Inside the cab of a model locomotive, two of these hold the side plates apart and the roof down, 40 a year. The side plates are 3.04 mm thick with 92 mm between them, and have M3 clearance holes 4 mm below the roof's underside; the roof is 1.52 mm thick, with a like hole midway between the sides. The side window panes begin 8.5 mm under the roof, and students will pick up the locomotive, of less than 2 kg, by its cab.

Only 8.5 mm is free over the window panes, and the side holes sit 4 mm under the roof. A square bar of 8 x 8 mm fits both: its middle lies on the holes, and 0.5 mm stays clear of the glass.

It is sawn from 6061-T6 bar to 92 mm, so its end faces set the width of the cab. Each end has an M3 thread 8 mm deep on the axis. An M3 x 8 screw through the side plate enters about 5 mm.

A third M3 thread goes straight through the bar at mid-length, for the roof. There the same screw has 6.5 mm of thread and does not come out below. Being symmetrical, the bar fits either way round.

With 20 N of locomotive hanging on two bars, each roof screw carries 10 N, so the size follows from the room and the threads, not from strength.

CAD program (OpenSCAD, mm):

```openscad
// Roof bar, drawn standing on one end: z runs from side plate to side plate, and y points up to the roof.

$fn = 96;

PITCH = 0.5;  // M3
TAP_DRILL = 2.5;  // M3
WAGON_W = 92;
LOCO_BAR = 8;
BORE_D = 3;
BORE_DEPTH = 8;
eps = 0.01;

pilot_depth = BORE_DEPTH + 3 * PITCH;

// Blind tapped hole, going up from its mouth at the origin
module blind() {
    translate([0, 0, -eps]) {
        cylinder(d = BORE_D, h = BORE_DEPTH + eps);
        cylinder(d = TAP_DRILL, h = pilot_depth + eps);
    }
}

difference() {
    translate([-LOCO_BAR / 2, -LOCO_BAR / 2, 0])
        cube([LOCO_BAR, LOCO_BAR, WAGON_W]);

    // Blind tapped holes in the ends
    blind();
    translate([0, 0, WAGON_W])
        mirror([0, 0, 1])
            blind();

    // Tapped hole through the middle
    translate([0, 0, WAGON_W / 2])
        rotate([90, 0, 0])
            cylinder(d = BORE_D, h = LOCO_BAR + 2 * eps, center = true);
}
```
